In a twin-piston slime pump, a swinging pipe joins whichever barrel is pushing to the fixed outlet. Its inlet meets a ring of 160 bore and 180 outside. Its outlet meets a journal of 100 bore and 129.5 outside. The two axes are parallel and 250 mm apart, and the end faces are 330 mm apart along them. The pipe turns about the outlet's axis by 55°, 33 times a minute, and carries abrasive coal slime with small lumps at 25 bar. Both end pieces become one with it before they are finished to size. Two ribs, 15 thick, are welded to the pipe's back; they come from the arm that holds the inlet's ring, and end a little past the pipe's middle. At 25 bar the outlet's bearing presses the journal toward the inlet's side with 37 kN, 54 mm beyond the pipe's end face, and the slime pushes the journal's end back with 33 kN. 40 a year.

The bore has to shift 250 sideways within 330 and shrink from 160 to 100 on the way. Two equal arcs of 171.4 radius do this and leave both ends square to their axes. The bore narrows evenly along them, so lumps find no step to lodge on. Pipe bends don't come in that taper, and mitred cones would leave edges for the grit to cut. Forty a year justify a pattern and core, so it is a sand casting in weldable cast steel.

The wall is 12 all along. At the wide end 25 bar makes 2.5 × 160 / 24 = 17 MPa, but bending asks more. Three quarters of the way along, where the ribs have ended, it is 37 × 0.158 − 33 × 0.035 = 4.7 kN m. On 115 bore and 139 outside that makes 34 MPa, or 48 with the handbook factor of 1.4 for a bend that goes oval. So only a third of the thickness is there to wear away. With 8 mm left the bending makes 46 × 1.9 = 87 MPa at each stroke, and the pipe must be renewed then. With 4 mm left the hoop stress would be 2.5 × 176 / 8 = 55 MPa, but the bending 84 × 3.2 = 270 MPa, which would soon crack it.

Each end keeps a 4 mm land round the bore to butt against its neighbour. Outside the land the face is bevelled back at 45° for the weld, which takes the outer edge 7.5 to 11.5 mm back from the face, as the pipe tapers and curves away. The neighbours' ends are square, so the whole groove has to come from this bevel: one of only 17° would leave a slit 2.5 wide and 8 deep, which can't be fused to its root.

The part in FreeCAD (millimetres):

```python
"""S-tube."""

from math import asin, cos, degrees, sin
import FreeCAD as App
import Part
from FreeCAD import Vector

SWING_R = 250
PORT_D = 160
NECK_ENDS = (690, 755)
JOURNAL_BORE = 100
JOURNAL_ENDS = (1085, 1190)
S_WALL = 12


def half_section(*points):
    """The half section of a turned piece, as (diameter, z)."""
    corners = [Vector(diameter / 2, 0, z) for diameter, z in points]
    return Part.Face(Part.makePolygon(corners + corners[:1]))


S_LONG, S_LAND = JOURNAL_ENDS[0] - NECK_ENDS[1], 4


def s_sections(wall):
    """Circles along two equal arcs from the inlet, at y = -SWING_R, to the outlet on the x axis."""
    radius, steps, sections = (S_LONG ** 2 + SWING_R ** 2) / (4 * SWING_R), 12, []
    for k in range(steps + 1):
        angle = asin(S_LONG / 2 / radius) * (1 - abs(2 * k / steps - 1))
        x, y = radius * sin(angle), radius * (1 - cos(angle))
        centre = Vector(x, y - SWING_R, 0) if 2 * k <= steps else Vector(S_LONG - x, -y, 0)
        # every circle starts at its top, so that the loft does not twist
        turn = App.Rotation(Vector(0, 0, 1), degrees(angle)) * App.Rotation(
            Vector(0, 0, 1), Vector(0, -1, 0), Vector(1, 0, 0), "ZXY")
        section = Part.makeCircle((PORT_D + (JOURNAL_BORE - PORT_D) * k / steps) / 2 + wall)
        section.Placement = App.Placement(centre, turn)
        sections.append(Part.Wire([section]))
    return sections


def s_ends():
    """Each end's placement, with z looking out, and its bore."""
    return (
        (App.Placement(Vector(0, -SWING_R, 0), App.Rotation(Vector(0, 1, 0), -90)), PORT_D),
        (App.Placement(Vector(S_LONG, 0, 0), App.Rotation(Vector(0, 1, 0), 90)), JOURNAL_BORE),
    )


def make_s_tube():
    casting = Part.makeLoft(s_sections(S_WALL), True, False, False, 8)
    for end, bore in s_ends():  # bevelled at 45 degrees for the welds
        profile = half_section((bore + 2 * S_LAND, 0), (bore + 40, S_LAND - 20), (bore + 40, 1), (bore + 2 * S_LAND, 1))
        bevel = profile.revolve(Vector(0, 0, 0), Vector(0, 0, 1), 360)
        bevel.Placement = end
        casting = casting.cut(bevel)
    return casting.cut(Part.makeLoft(s_sections(0), True, False, False, 8))


result = make_s_tube()
Part.show(result)
```
